- A hand key that tightens a slit sleeve on a lamp's fixed tube. The user reaches it from below, often without looking.
- It runs on an M6 stud, 11.4 mm of which stands beyond a 12 mm washer. The washer's face is the datum.
- Finger torque: up to 2 N m, which puts about 1,670 N in the stud.
- The sleeve beside it is 20 mm across, with its axis square to the stud and 13.5 mm from it. The sleeve reaches 0.4 mm past the datum towards the key. Fingers and key must clear it through a full turn.
- Visible brass, unlacquered, in dry rooms.
- 600 a year; the workshop has no press tools.

Two newton metres from two fingers calls for a long grip. A cross bar with a ball at each end, 36 mm between centres, brings it down to 56 N a finger. The 10 mm balls spread that force on the skin.

The bar sits 10.5 mm from the washer's face. The balls then start 5.5 mm out and pass the sleeve with 5.1 mm to spare. The bar is 6 mm thick: 56 N x 12 mm from the hub's edge gives about 32 MPa.

The hub is 12 mm across, to match the washer, and 15 mm long. Its M6 thread goes right through, so all 11.4 mm of stud engage, nearly twice the thread's diameter.

A ball-ended tee would waste bar if it were machined. It is lost-wax cast in CC754S brass with the die parted through the middle of the bar, then faced, tapped, tumbled and polished.

CAD program (FreeCAD, mm):

```python
"""Tee key."""

import FreeCAD as App
import Part
from FreeCAD import Vector

M6 = 6
CAST_R = 1
TEE_HUB_D, TEE_HUB_H, TEE_BAR_D = 12, 15, 6
TEE_BALL_D, TEE_RISE = 10, 10.5
TEE_REACH = 18


def tee_key_casting():
    hub = Part.makeCylinder(TEE_HUB_D / 2, TEE_HUB_H)
    top_edges = [e for e in hub.Edges if e.BoundBox.ZMin > TEE_HUB_H - 0.01]
    hub = hub.makeFillet(CAST_R, top_edges)
    bar = Part.makeCylinder(
        TEE_BAR_D / 2,
        2 * TEE_REACH,
        Vector(-TEE_REACH, 0, TEE_RISE),
        Vector(1, 0, 0),
    )
    casting = hub.fuse(bar)
    for x in (-TEE_REACH, TEE_REACH):
        ball = Part.makeSphere(TEE_BALL_D / 2, Vector(x, 0, TEE_RISE))
        casting = casting.fuse(ball)
    return casting.removeSplitter()


hole = Part.makeCylinder(M6 / 2, TEE_HUB_H + 2, Vector(0, 0, -1))
result = tee_key_casting().cut(hole).removeSplitter()
Part.show(result)
```
